Between the motor and the exchangeable blade of a robotic mower sits a coupling that stays on the shaft for life; 30,000 are built a year. All depths run down from the motor's face. The shaft is 8 mm thick and ends at 29 mm, with a flat that leaves 7 mm from 12.5 to 24.5 mm; a boss round it reaches down to 2.5 mm. The blade's hub has a socket from 12.5 to 26.5 mm, with flats 19.1 mm apart at its floor and 19.3 mm at its mouth, and round sides of 24.1 mm that narrow downward by 0.5 degrees. Two sprung barbs on the hub hook in at 11.2 mm, with tips 21 mm apart; above 10.5 mm they slope apart, to 24.3 mm at their tops at 7.7 mm. It turns at 3,400 rpm with up to 1.1 N m, in wet grass, and a stop brakes it with up to 1.7 N m.

Blades come and go, so the wearing faces for the hub belong on a metal part that stays. Free-cutting stainless steel 303 resists the wet, and a round part with one plain bore is turned and reamed from bar.

Of the lower 15 mm, 14 sit in the hub's socket: 24 mm across the round sides, with the same 0.5-degree taper, and two milled flats 19 mm apart that carry the torque. A long lead-in at the bottom edge finds the socket and spreads the barbs.

Above that a 16 mm neck leaves a shoulder 11.5 mm below the motor's face. The barbs catch there with 1.5 mm of overlap and 0.3 mm of play, and their tips stay 2.5 mm clear of the neck. The neck ends 2 mm under the motor's boss.

An M5 hole at 18.5 mm meets the middle of the shaft's flat. It enters through a round side, where the wall is 8 mm thick, so the set screw sinks below the surface.

The part in CadQuery (millimetres):

```python
"""Coupling, about the motor's axis. Its z points up, and the motor's face lies at z = 92.5."""

import math
import cadquery as cq

COUPLING_D, COUPLING_FLATS, COUPLING_NECK, COUPLING_Z, COUPLING_TAPER = 24, 19, 16, (66, 81, 88), 0.5
MOTOR_SHAFT = 8


def tan(degrees):
    return math.tan(math.radians(degrees))


SET_SCREW_Z, COUPLING_LEAD = 74, (1, 1.7)  # its lead-in, across and along


def coupling_r(z):
    """The radius of its round sides, which taper like the hub's socket."""
    return COUPLING_D / 2 - (COUPLING_Z[1] - z) * tan(COUPLING_TAPER)


low, shoulder, top = COUPLING_Z
R = COUPLING_D / 2
coupling = (
    cq.Workplane("XZ")
    .polyline([
        (MOTOR_SHAFT / 2, low),
        (coupling_r(low) - COUPLING_LEAD[0], low),
        (coupling_r(low + COUPLING_LEAD[1]), low + COUPLING_LEAD[1]),
        (R, shoulder),
        (COUPLING_NECK / 2, shoulder),
        (COUPLING_NECK / 2, top - 0.5),
        (COUPLING_NECK / 2 - 0.5, top),
        (MOTOR_SHAFT / 2 + 0.5, top),
        (MOTOR_SHAFT / 2, top - 0.5),
    ])
    .close()
    .revolve(360, (0, 0, 0), (0, 1, 0))
)
flats = (
    cq.Workplane("XY", origin=(0, 0, low))
    .pushPoints([(0, s * (COUPLING_FLATS / 2 + 5)) for s in (-1, 1)])
    .rect(COUPLING_D, 10)
    .extrude(shoulder - low)
)
set_screw = cq.Workplane("YZ", origin=(0, 0, SET_SCREW_Z)).circle(2.5).extrude(R)  # M5, for the set screw on the shaft's flat

result = coupling.cut(flats).cut(set_screw)
```
